Job: the upright pin on which a robot vacuum's front castor swivels. The owner pulls the castor out by hand to remove hair, then pushes it back.

Heights are from the floor. The castor's fork has a 3.92 mm hole from 28.8 to 33; the pin is fixed in it and comes in from below. The wheel's crown passes at 27.0, so little room is left under the fork. Above, the body has a plain bearing hole of 4.2 mm from 33.2 to 41. An O-ring, 3 × 0.8 mm, has to sit on the pin just above that hole and hold the castor in. Up to height 50 the space is free.

The fork itself carries the weight. The pin takes shoves of up to 23 N, which act at height 13.5. Wet floors, grit. 100,000 a year.

A shove of 23 N acts 19.7 mm below the bearing's mouth. That bends the pin with 450 N mm, or 72 MPa in a 4 mm shank, which stainless steel 304 takes easily. It doesn't rust on wet floors either.

At this volume the pin is headed from wire in one blow, and the groove is rolled. Nothing needs turning.

The 4 mm shank presses into the fork's hole and has 0.2 mm of play in the bearing. The head, 7 mm wide and 1.4 thick, bears on the fork from below and ends at 27.4, clear of the wheel.

The groove starts at 41, where the bearing ends. It is 3.2 mm in diameter and 1.8 wide, so the O-ring is slightly stretched and has room to roll as it is pulled through. The ring stands about 0.3 mm beyond the hole all round: enough to hold, little enough for a hand. The tip has a 0.4 mm chamfer.

The model, in OpenSCAD:

```openscad
// Caster stem. An O-ring in its groove, clear above the bearing, keeps the caster in and seals nothing; a hand pulls it through for cleaning.

$fn = 96;

STEM_BOSS = 41;
FORK_LOW = 28.8;
STEM_D = 4;
STEM_HEAD = [7, 1.4];
STEM_TOP = 44.5;
STEM_GROOVE = [3.2, 1.8];

r = STEM_D / 2;
head_d = STEM_HEAD[0];
head_t = STEM_HEAD[1];
groove_d = STEM_GROOVE[0];
groove_w = STEM_GROOVE[1];
low = STEM_BOSS;

// A solid of revolution about an upright axis, from points (radius, z).
module turned(profile) {
    rotate_extrude() polygon(profile);
}

turned([
    [0, FORK_LOW - head_t],
    [head_d / 2, FORK_LOW - head_t],
    [head_d / 2, FORK_LOW],
    [r, FORK_LOW],
    [r, low],
    [groove_d / 2, low],
    [groove_d / 2, low + groove_w],
    [r, low + groove_w],
    [r, STEM_TOP - 0.4],
    [r - 0.4, STEM_TOP],
    [0, STEM_TOP]
]);
```
